A lead leaves a robot's body through a notch in the front wall and climbs into the deck just in front of it, where people can see in. Design the small mouth that frames it and hides the inside.

Datum: the outer face of that wall, at x 0 on the underside of the lid above. The wall is 2 mm thick, with a half-round notch of 25.5 mm radius, open upward, centred on the datum. A steel bulkhead stands 17 mm behind the datum. The lead is 5 mm thick. It comes forward through the bulkhead 12 mm below the lid, leaves through the wall's notch and is level with the lid's underside 8 mm in front of the datum. The lid ends flush with the wall's outer face and has a notch over the lead, 14 wide, which reaches 14 mm back from that face. Two 2.9 × 9.5 tapping screws come down through the 2 mm lid at x ±18, 8 mm behind the datum. It should look black. There is no load beyond a tug on the lead. 300 a year.

At 300 a year a mould is hard to justify for a part of 50 × 25 × 16 mm, so it is printed in PA12 and dyed black. It stands on its back wall in the printer.

The body is a half-round trough of 25 mm radius with a 2.5 mm wall, which leaves 0.5 mm in the notch. It starts 1 mm in front of the outer face, so the sheet's cut edge is covered, and ends 2 mm short of the bulkhead.

A back wall hides the inside, except for what shows past the lead in its notch. The notch, 12 mm wide and open at the top, reaches 17 mm down, so the lead passes at 12 mm and the duct can be fitted or removed with the lead in place. As drawn, the duct therefore misses the need to hide the inside. A piece of black foam, 20 × 20 × 3 mm, must be stuck over the notch, on the back wall's front face between the screw blocks. It has a 5 mm hole for the lead, 12 mm below its top edge, and a slit from the hole up to that edge, so the duct still comes off past the lead.

Two blocks, 12 mm deep and trimmed to the round outline, take the screws in 2.4 mm pilot holes, 10 mm deep.

The part in build123d (millimetres):

```python
"""Cable duct. The half-round mouth in the front wall, through which the lead climbs into the deck.

The front faces -y and z is up. The brief's datum lies at x 0, y -180, z 0.
"""

from build123d import *

LENGTH = 550
NOSE_Y = -180
DUCT_R, DUCT_WALL, DUCT_FRONT, DUCT_BACK = 25, 2.5, NOSE_Y - 1, -165
DUCT_SCREWS = [(x, -172) for x in (-18, 18)]
HANGING = (Align.CENTER, Align.CENTER, Align.MAX)


def across(y):
    """The upright plane at y, with x and z as its axes; its normal points to the front."""
    return Plane.XZ.offset(-y)


with BuildPart() as duct:
    with BuildSketch(across(DUCT_BACK)):
        Circle(DUCT_R)
        Circle(DUCT_R - DUCT_WALL, mode=Mode.SUBTRACT)
        split(bisect_by=Plane.XZ)
    extrude(amount=DUCT_BACK - DUCT_FRONT)
    with BuildSketch(across(DUCT_BACK)):  # back wall, with a notch for the lead
        Circle(DUCT_R)
        split(bisect_by=Plane.XZ)
        SlotOverall(34, 12, rotation=90, mode=Mode.SUBTRACT)
    extrude(amount=DUCT_WALL)
    with Locations(*DUCT_SCREWS):  # screw bosses
        Box(10, 10, 12, align=HANGING)
    with BuildSketch(across(0)):
        Circle(DUCT_R)
    extrude(amount=LENGTH, mode=Mode.INTERSECT)
    with Locations(*DUCT_SCREWS):
        Cylinder(1.2, 10, align=HANGING, mode=Mode.SUBTRACT)

result = duct.part
```
